Design the front of a pair of cat-eye spectacles, 20,000 a year. It carries everything else.

Datum: the middle of the frame, at the height of the lens centres.
- Lenses: base 4 (131 mm radius), ordinary V-bevel, 52 mm wide, 18 mm apart. Opticians change them without glue.
- Each outer corner: a metal foot behind, held by two 1 mm shanks from the front, 7.6 mm apart one over the other. On the front face, their midpoint is 63.7 mm out and 7.4 mm up.
- Each side of the nose: a stock pad arm with two barbed pins, 2.1 mm long and 1.3 mm over the barbs, 2.6 mm apart. They enter from behind, centred 7.0 mm out and 4.7 mm up, the upper one leaning 26 degrees inward.

Spreading the temples puts 1.5 N outward on each side, 145 mm behind the bridge. The streaked red must run right through. Our shop bends flat stock one way only, before cutting.

A pattern that runs right through points to cellulose acetate sheet, which also softens enough when warm to take lenses and barbs. The sheet is 6 mm thick. It is curved warm, then routed on both sides to a 4 mm shell, because the second curve can't be bent.

The moment at the bridge is 1.5 N x 145 mm, about 215 N mm. On a bridge 4.7 mm high, and on rims about 2 mm wide, that gives about 20 MPa. A 3 mm shell would reach about 36 MPa, too near yield.

A groove 0.6 mm deep at 110 degrees follows the lens's sphere all round. The shank holes are 1.1 mm and go right through. The pin holes are also 1.1 mm, so the 1.3 mm barbs must be sunk hot and the acetate closes behind them. They are blind, 2.4 mm deep, and don't show from the front. Edges are rounded by 0.6 mm, for the skin.

The part in CadQuery (millimetres):

```python
"""Front."""

from math import acos, asin, atan2, cos, degrees, radians, sin, sqrt, tan
import cadquery as cq

OUTLINE = [(0, 9.5), (4.2, 9.3), (7.1, 10.1), (10, 12.8), (14.2, 16.3), (21.2, 19.8), (28, 21.5), (37, 22.2), (49, 20.9),
           (58.4, 18.5), (63.9, 16.4), (66.9, 13.3), (67.7, 9.5), (66.8, 5.7), (65, 1.5), (61, -5.5), (56.2, -11.7), (50.6, -17),
           (42.6, -21.3), (34, -22.7), (24.5, -20.7), (16.7, -15.8), (12, -10.2), (8.4, -3.7), (6.1, 1.5), (4.7, 3.6), (2.8, 4.5), (0, 4.8)]
OPENING = [(9.7, 5.1), (10.9, 9.9), (14.9, 14.2), (21.7, 17.7), (28.5, 19.4), (36.2, 20), (45, 19.3), (51.8, 17.7), (55.9, 15.6),
           (59.1, 11.7), (60.3, 6.2), (59.2, -0.5), (56.6, -6), (51.9, -12.2), (45.1, -17.6), (36.7, -20.1), (28.9, -19.7), (20.9, -16.5),
           (15, -10.9), (11.4, -4.2), (10.1, 0.3)]
CURVE_R, CURVE_X = 131, 20  # base 4; each rim's sphere is centred off the middle
FRONT_T = 4
EDGE_R = 0.6
FRONT_DEPTH = 15
BUMP_R, BUMP_Z, CREASE_R = 16, -0.2, 4  # the bridge's bump, its crest and the creases beside it
GROOVE_D, GROOVE_ANGLE, GROOVE_AT = 0.6, 110, 1.9  # takes an optician's standard V-bevel
STUD_X, STUD_Y, STUD_PITCH = 63.7, 7.4, 7.6
STUD_HOLE = 1.1
FOOT_BED = 0.03
ANCHOR_AT = (6.6, 4.8)
PAD_LEAN = 26
PIN_PITCH = 2.6
PIN_HOLE, PIN_HOLE_L = 1.1, 2.4


def sphere_z(x, y, depth=0):
    """Height of the sphere that lies so deep under the front's face."""
    return sqrt((CURVE_R - depth) ** 2 - (abs(x) - CURVE_X) ** 2 - y ** 2) - CURVE_R


def aim(x, y):
    """Pitch and yaw of the front's face at that point."""
    yaw = asin((x - CURVE_X) / CURVE_R)
    return degrees(asin(y / CURVE_R / cos(yaw))), degrees(yaw)


def on_sphere(x, y, depth):
    """The place that is square to the front's face at that point, and so deep under it."""
    pitch, yaw = aim(x, y)
    return (CENTRE * cq.Location((0, 0, 0), (1, 0, 0), -pitch) * cq.Location((0, 0, 0), (0, 1, 0), yaw)
            * cq.Location((0, 0, CURVE_R - depth)))


CENTRE = cq.Location((CURVE_X, 0, -CURVE_R))
GROOVE_HALF = GROOVE_D * tan(radians(GROOVE_ANGLE / 2))
STUD_SAG = CURVE_R - sqrt(CURVE_R ** 2 - (STUD_PITCH / 2) ** 2)
STUDS = on_sphere(STUD_X, STUD_Y, STUD_SAG)
ANCHOR = on_sphere(*ANCHOR_AT, FRONT_T + FOOT_BED) * cq.Location((0, 0, 0), (0, 0, 1), PAD_LEAN)


def outline(count=100):
    """Points round the whole front."""
    edge = cq.Edge.makeSpline([cq.Vector(*p) for p in OUTLINE], tangents=[cq.Vector(1, 0), cq.Vector(-1, 0)], scale=False)
    half = [edge.positionAt(k / count) for k in range(count + 1)]
    return half + [cq.Vector(-p.x, p.y) for p in half[-2:0:-1]]


def opening(outward=0, count=72):
    """Points round the lens opening, set outward by so much."""
    edge = cq.Edge.makeSpline([cq.Vector(*p) for p in OPENING], periodic=True)
    return [edge.positionAt(k / count) + cq.Vector(0, 0, 1).cross(edge.tangentAt(k / count)) * outward for k in range(count)]


def ring(points, parameters=None):
    """A smooth closed wire through the points."""
    return cq.Wire.assembleEdges([cq.Edge.makeSpline(points, periodic=True, parameters=parameters)])


def bevelled_plug():
    """The opening with the V of its groove, right through the front."""
    wall, ridge = opening(), opening(GROOVE_D)
    middle = [sphere_z(p.x, p.y, GROOVE_AT) for p in ridge]
    steps = [(wall, GROOVE_HALF), (ridge, 0), (wall, -GROOVE_HALF)]
    rows = [[p + cq.Vector(0, 0, z + rise) for p, z in zip(points, middle)] for points, rise in steps]
    rows = [[p + cq.Vector(0, 0, 1) for p in wall], *rows, [p - cq.Vector(0, 0, FRONT_DEPTH) for p in wall]]
    return cq.Solid.makeLoft([ring(row, list(range(len(row) + 1))) for row in rows], True)


def skin(depth):
    """Ends and middles of the section's arcs, from left to right, so deep under the face."""
    rim_r, bump_r = CURVE_R - depth, BUMP_R - depth
    rim, bump = cq.Vector(CURVE_X, -CURVE_R), cq.Vector(0, BUMP_Z - BUMP_R)
    to_rim, to_bump, apart = rim_r + CREASE_R, bump_r + CREASE_R, (bump - rim).Length
    angle = atan2(bump.y - rim.y, bump.x - rim.x) - acos((to_rim ** 2 + apart ** 2 - to_bump ** 2) / (2 * to_rim * apart))
    crease = rim + cq.Vector(cos(angle), sin(angle)) * to_rim
    arcs = [bump + (crease - bump) * (bump_r / to_bump), crease - cq.Vector(0, CREASE_R), rim + (crease - rim) * (rim_r / to_rim)]
    right = [(p.x, p.y) for p in arcs] + [(x, sphere_z(x, 0, depth)) for x in (40, 70)]
    return [(-x, z) for x, z in reversed(right)] + [(0, BUMP_Z - depth)] + right


def plan():
    """Section across the rims and the bridge, at the height of the lens centres."""
    face, back = skin(0), skin(FRONT_T)[::-1]
    section = cq.Workplane("XZ").moveTo(*face[0])
    for middle, end in zip(face[1::2], face[2::2]):
        section = section.threePointArc(middle, end)
    section = section.lineTo(*back[0])
    for middle, end in zip(back[1::2], back[2::2]):
        section = section.threePointArc(middle, end)
    return section.close()


def make_front():
    """A curved shell, cut to the outline, opened and grooved for the lenses, with rounded edges."""
    front = (
        plan()
        .revolve(30, (0, -CURVE_R, 0), (1, -CURVE_R, 0), clean=False)
        .rotate((0, 0, -CURVE_R), (1, 0, -CURVE_R), -15)
    )
    rings = [ring([p + cq.Vector(0, 0, z) for p in outline()]) for z in (-FRONT_DEPTH, 1)]
    front = front.intersect(cq.Workplane(obj=cq.Solid.makeLoft(rings, True)), clean=False)

    studs = (
        cq.Workplane(cq.Plane(STUDS))
        .pushPoints([(0, STUD_PITCH / 2), (0, -STUD_PITCH / 2)])
        .cylinder(3 * FRONT_T, STUD_HOLE / 2, combine=False)
    )
    pins = (
        cq.Workplane(cq.Plane(ANCHOR))
        .pushPoints([(0, PIN_PITCH / 2), (0, -PIN_PITCH / 2)])
        .cylinder(2 * PIN_HOLE_L, PIN_HOLE / 2, combine=False)
    )
    tools = cq.Workplane(obj=bevelled_plug()).add(studs).add(pins)
    front = front.cut(tools.add(tools.mirror("YZ")))

    walls = front.faces("%BSPLINE").edges().vals()
    skins = front.faces("%SPHERE or %TORUS").edges().vals()
    rims = [e for e in walls if any(e.isSame(s) for s in skins)]
    return cq.Workplane(obj=front.val().fillet(EDGE_R, rims))


result = make_front()
```
